A low rail that keeps things from sliding off the rear of a drinks trolley's deck.

- Datum: the middle of the wheel axle, at the height of the base rail's axis; x to the rear.
- It stands on the base rail, a 22 mm tube whose straight sides run at 200 mm left and right. They are straight as far back as x 110; the rail's rear face is at x 171.
- The deck's top is 12.5 mm above the datum. The guard line should lie 50 to 100 mm above the deck.
- Keep clear: the axle enters the rail at x 0; wheel hubs begin 240 mm out to each side; a towed rider's feet swing behind x 171.
- Load: a hand resting on it, 50 N, anywhere.
- Spilled drinks, daily wiping, brass look.
- 30 a year.

One bent rod does the job without a joint in the rail: two legs, two side runs and a cross run. It is 8 mm 304 rod, brass plated after welding.

The legs stand at x 25, on the straight part of the base rail and clear of the axle. The guard line is 84.5 mm above the rail's axis, which is 72 mm above the deck. Its rear run lies at x 148, so its back face is 19 mm inside the rail's, farther from the swinging feet.

The worst place for the hand is a rear corner, if one leg takes it all: 50 x 123 = 6,150 N mm on 50 mm³, or 123 MPa. In the middle of the 400 mm rear run it is 50 x 400 / 4 = 5,000 N mm, or 100 MPa. Both stay elastic.

The leg tops bend at 12 mm radius and the rear corners at 24. The legs end square on the crown of the rail, where a fillet weld closes the gap of under 1 mm.

The part in CadQuery (millimetres):

```python
"""Rear guard."""

import cadquery as cq

TUBE = 22
RAIL = 12
ROD = 8
HALF = 200  # the base rail's straight sides from the middle
TAIL_X = 160
WHEEL_D = 375
RAIL_Z = WHEEL_D / 2
GUARD_Z = 272
ROD_R = 12
REAR_GUARD_X = 25


def rear_guard_path():
    top = GUARD_Z - RAIL_Z
    rear = TAIL_X - RAIL
    bend = 2 * ROD_R
    # the straight runs, joined by tangent bends
    runs = [
        ((REAR_GUARD_X, -HALF, TUBE / 2), (REAR_GUARD_X, -HALF, top - ROD_R)),
        ((REAR_GUARD_X + ROD_R, -HALF, top), (rear - bend, -HALF, top)),
        ((rear, -HALF + bend, top), (rear, HALF - bend, top)),
        ((rear - bend, HALF, top), (REAR_GUARD_X + ROD_R, HALF, top)),
        ((REAR_GUARD_X, HALF, top - ROD_R), (REAR_GUARD_X, HALF, TUBE / 2)),
    ]
    runs = [(cq.Vector(*start), cq.Vector(*end)) for start, end in runs]
    edges = []
    for i, (start, end) in enumerate(runs):
        if i:
            before, corner = runs[i - 1]
            edges.append(cq.Edge.makeTangentArc(corner, corner - before, start))
        edges.append(cq.Edge.makeLine(start, end))
    return cq.Wire.assembleEdges(edges)


path = rear_guard_path()
d = ROD

result = (
    cq.Workplane("XY", origin=(REAR_GUARD_X, -HALF, TUBE / 2))
    .circle(d / 2)
    .sweep(cq.Workplane(obj=path))
)
```
